This compound gear takes the motor's speed down in a micro servo and passes it on. Heights are in mm from the underside of its larger toothing.

1. Input: brass pinion, 9 teeth, module 0.2, 20°, profile shift +0.5, 5.4 away, from -0.1 to 0.9 high. Reduce its speed 5:1.
2. Output: a 28-tooth wheel, module 0.35, 20°, profile shift -0.35, tip diameter 10.15, 6.3 away on the same side, from 1.85 to 3.3 high. Drive it at 3.5:1.
3. It turns freely on a fixed steel pin of 1.2 mm and rests on a boss of 2.6 mm diameter, whose top is at 1.0. The housing round the boss is at -0.1.
4. Another gear turns above it, from 3.5 up.
5. 2,800 rpm; at stall 2 N on the input teeth and 6 N on the output teeth.
6. Greased for life; 100,000 a year.

At 2,800 rpm and only 6 N, low friction and fine detail matter more than strength. Unfilled acetal fills module 0.2 teeth and runs well on steel; injection moulding forms both toothings and the bore at once.

The ratios give 45 teeth on the wheel and 8 on the pinion. The wheel is 0.9 mm thick. The boss reaches 1.0 mm up, so a recess of 2.8 mm diameter and 1.05 mm depth passes right through the wheel's thickness. A collar of 4.4 mm on top joins wheel and pinion round it and leaves a 0.6 mm web over the boss. The collar ends 0.2 mm below the next wheel.

The bore is 1.23 mm, for 0.03 mm of play, with a funnel at its lower end. Between bore and tooth roots the pinion keeps 0.5 mm.

Three gate marks, evenly spaced to keep the wheel round, lie in dimples 0.45 mm deep so that they can't rub below.

The part in CadQuery (millimetres):

```python
"""First gear."""

import cadquery as cq
from math import acos, atan, cos, hypot, pi, radians, sin, tan

STAGES = [  # module, pinion teeth, wheel teeth, pressure angle, profile shift, addenda of pinion and wheel, backlash
    (0.2, 9, 45, 20, 0.5, (0.85, 1.0), 0.03),
    (0.35, 8, 28, 20, 0.35, (0.9, 0.85), 0.04),
    (0.35, 8, 28, 20, 0.35, (0.9, 0.85), 0.04),
    (0.5, 8, 20, 22.5, 0.25, (0.9, 0.85), 0.05),
]
FILLET_RISE = 0.2  # of the module: a root fillet begins so far above the reach of the mate's tips
CENTRES = [module * (pinion + wheel) / 2 for module, pinion, wheel, *_ in STAGES]
LEAD_IN, ROOT_R = 0.3, 0.3
Z_MIDDLE_SEAT = 20.8
PIN_D = 1.2
FUNNEL_ANGLE = 120
Z_GEAR_1 = (19.8, 20.7, 23.25)
GEAR_1_HUB_D, Z_GEAR_1_HUB, GEAR_RECESS_D = 4.4, 21.45, 2.8
GEAR_BORE = 1.23  # cored by a ground pin in the insert that forms the teeth
PLAY_BELOW = 0.05
GATES, GATE_CIRCLE_R, DIMPLE_D, DIMPLE_DEPTH = 3, 2.5, 1.2, 0.45  # gate marks lie sunk in a wheel's underside


def polar(radius, angle):
    return radius * cos(angle), radius * sin(angle)


def tip_radius(stage, pinion):
    module, small, large, _, shift, addenda, _ = STAGES[stage]
    return module * (small / 2 + shift + addenda[0] if pinion else large / 2 - shift + addenda[1])


def teeth(stage, pinion, mesh_angle):
    """Involute outline of a stage's pinion or wheel, with full round roots. A pinion turns a tooth toward mesh_angle, a wheel a gap."""
    module, small, large, pressure_angle, shift, _, backlash = STAGES[stage]
    count, shift, thinned = (small, shift, backlash) if pinion else (large, -shift, 0)
    alpha, pitch, step = radians(pressure_angle), module * count / 2, 2 * pi / count
    base, tip = pitch * cos(alpha), tip_radius(stage, pinion)
    half_at_base = (module * (pi / 2 + 2 * shift * tan(alpha)) - thinned) / (2 * pitch) + tan(alpha) - alpha
    foot = max(base, CENTRES[stage] - tip_radius(stage, not pinion) + FILLET_RISE * module)
    first_roll, last_roll = tan(acos(base / foot)), tan(acos(base / tip))
    rolls = [first_roll + (last_roll - first_roll) * k / 4 for k in range(5)]
    flank = [(base * hypot(1, roll), half_at_base - roll + atan(roll)) for roll in rolls]
    # the root's arc is tangent to both flanks
    to_centre = first_roll + step / 2 - half_at_base
    root = base * (1 / cos(to_centre) - tan(to_centre) + first_roll)
    first = radians(mesh_angle) + (0 if pinion else step / 2)
    outline = cq.Workplane("XY").moveTo(*polar(foot, first - flank[0][1]))
    for middle in (first + k * step for k in range(count)):
        rising = [polar(r, middle - half) for r, half in flank]
        falling = [polar(r, middle + half) for r, half in reversed(flank)]
        next_foot = polar(foot, middle + step - flank[0][1])
        outline = (
            outline.spline(rising[1:], includeCurrent=True)
            .threePointArc(polar(tip, middle), falling[0])
            .spline(falling[1:], includeCurrent=True)
            .threePointArc(polar(root, middle + step / 2), next_foot)
        )
    return outline.close()


def recess_depth(heights, z_seat):
    """How far a gear is recessed for the boss that it rests on."""
    return z_seat + PLAY_BELOW - heights[0]


stage = 0
wheel_mesh = -90
pinion_mesh = -90
recess = recess_depth(Z_GEAR_1, Z_MIDDLE_SEAT)

bottom, wheel_top, top = Z_GEAR_1

# wheel and hub
gear = (
    teeth(stage, False, wheel_mesh)
    .extrude(wheel_top - bottom)
    .faces(">Z")
    .workplane(origin=(0, 0, 0))
    .circle(GEAR_1_HUB_D / 2)
    .extrude(Z_GEAR_1_HUB - wheel_top)
    .edges(cq.selectors.NearestToPointSelector((0, 0, wheel_top - bottom)))
    .fillet(ROOT_R)
)

# pinion
pinion = teeth(stage + 1, True, pinion_mesh).extrude(top - wheel_top)
gear = gear.union(pinion.translate((0, 0, wheel_top - bottom)))

# recess, gate marks and bore, all from the underside
gear = (
    gear.faces("<Z")
    .workplane(origin=(0, 0, 0))
    .hole(GEAR_RECESS_D, recess)
    .faces("<Z")
    .workplane(origin=(0, 0, 0))
    .polarArray(GATE_CIRCLE_R, -90, 360, GATES)
    .hole(DIMPLE_D, DIMPLE_DEPTH)
    .faces("<Z")
    .workplane(offset=-recess, origin=(0, 0, 0))
    .cskHole(GEAR_BORE, PIN_D + 2 * LEAD_IN, FUNNEL_ANGLE)
)

result = gear
```
